- Bracket that hangs a counterweight of about 100 kg on the swinging crank of a palletizing robot.
- Datum: x to the rear from the crank's axis, y outward from the crank's mounting face, z up; mm.
- Crank: flat face at y 0, with M16 threads 36 deep at (x, z) = (470, −215), (470, −165), (470, −115), (515, −115). In front of x 444 and above z −84 the crank stands about 25 proud of that face.
- Counterweight: feet in the plane x 605, with M16 threads at y 105 and 215, z −215 and −135. It lies behind that plane, with its centre about 200 out.
- At the end of the crank's travel the bracket lands on a rubber pad, 45 × 50, that meets its underside at x 580, y 22, z −238. The drive then presses with 19 kN.
- In normal running the weight pulls with up to 3.5 kN, in any direction square to y as the crank swings.
- Indoors, dusty; 400 a year.

Two mounting planes stand square to each other, so the shelf is an angle: a 40 mm foot on the crank and a 33 mm leg that carries the weight. Ductile iron, sand cast, gives both in one piece and stands the blow of the stop.

The leg is 148 mm high. As the crank swings, 3.5 kN can pull square to its broad face, 160 mm beyond the foot. That gives 3,500·160/(148·33²/6) = 21 MPa even without a gusset, so stiffness and screw room set its size. A gusset 18 mm thick ties foot and leg. The mould parts at that gusset, so it draws freely both ways.

The underside runs flat to z −238, right over the stop pad, and the foot lies directly above the contact.

Only the two mounting planes are milled. The foot's screw heads sink 17 mm; those of the weight bear on shallow spot faces.

CAD program (CadQuery, mm):

```python
"""Weight shelf. Here y starts 200 inside the crank's mounting face, so that face lies at y 200; x and z run from the crank's axis."""

import math
import cadquery as cq

SHELF_X, SHELF_Y, SHELF_Z = 605, 200, (-238, -90)  # where the counterweight bears on its shelf, and that on the crank
STOCK = 3
DRAFT_ANGLE = 1.2
DRAFT = math.tan(math.radians(DRAFT_ANGLE))


def outline(corners, z, inset=0.0):
    """The closed wire of lines and tangent arcs through counterclockwise corners (x, y, r) at height z, drawn in by inset."""
    normals = []
    for k, b in enumerate(corners):
        a = corners[k - 1]
        normals.append(cq.Vector(b[1] - a[1], a[0] - b[0]).normalized())
    arcs = []
    for k, (x, y, radius) in enumerate(corners):
        first, last = normals[k], normals[(k + 1) % len(corners)]
        middle = (first + last).normalized()
        r = radius - inset if first.cross(last).z > 0 else -radius - inset
        centre = cq.Vector(x, y) - middle * ((r + inset) / first.dot(middle))
        arcs.append([centre + ray * r for ray in (first, middle, last)])
    wire = cq.Workplane("XY", origin=(0, 0, z)).moveTo(arcs[-1][2].x, arcs[-1][2].y)
    for start, mid, end in arcs:
        wire = wire.lineTo(start.x, start.y).threePointArc((mid.x, mid.y), (end.x, end.y))
    return wire.close().val()


def slab(corners, lo, hi, edge, parting, inset=0.0):
    """An outline drawn out along z, with draft from a parting plane and rounded edges."""
    wires = [outline(corners, z, inset + DRAFT * abs(z - parting)) for z in (lo, parting, hi)]
    return cq.Workplane(obj=cq.Solid.makeLoft(wires, True)).faces("|Z").edges().fillet(edge)


WEIGHT_SCREWS = [(y, z) for y in (305, 415) for z in (-215, -135)]
SHELF_SCREWS = [(470, -215), (470, -165), (470, -115), (515, -115)]
SHELF_T, SHELF_FOOT_T, SHELF_PARTING = 33, 40, -103
SHELF_DRAFT = DRAFT * (SHELF_PARTING - SHELF_Z[0])


def weight_shelf_casting():
    sole, top, foot, back = SHELF_Y - STOCK, SHELF_X + STOCK, SHELF_Y + SHELF_FOOT_T, SHELF_X - SHELF_T
    angle = [(449, sole, 5), (top, sole, 5), (top, 458, 5), (back, 458, 5), (back, foot, 10), (449, foot, 5)]
    gusset = [(534, 225, 8), (585, 225, 8), (585, 445, 8), (560, 445, 8)]
    return slab(angle, *SHELF_Z, 3, SHELF_PARTING, -SHELF_DRAFT).union(
        slab(gusset, SHELF_PARTING - 9, SHELF_PARTING + 9, 5, SHELF_PARTING)
    )


# flat machined faces
foot_pad = cq.Workplane("XZ", origin=(528, SHELF_Y, -163)).rect(190, 190).extrude(3 * STOCK)
top_pad = cq.Workplane("YZ", origin=(SHELF_X, 330, -163)).rect(290, 190).extrude(3 * STOCK)
shelf = weight_shelf_casting().cut(foot_pad).cut(top_pad)

# foot holes and screw seats, from above the drafted face
shelf = (
    shelf.copyWorkplane(cq.Workplane("ZX", origin=(0, SHELF_Y + SHELF_FOOT_T + STOCK, 0)))
    .pushPoints([(z, x) for x, z in SHELF_SCREWS])
    .cboreHole(17.5, 26, 17 + STOCK)
)

# weight holes and screw seats, from behind the drafted face
shelf = (
    shelf.copyWorkplane(cq.Workplane("ZY", origin=(SHELF_X - SHELF_T - STOCK, 0, 0)))
    .pushPoints([(z, y) for y, z in WEIGHT_SCREWS])
    .cboreHole(17.5, 28, 2 + STOCK)
)

result = shelf
```
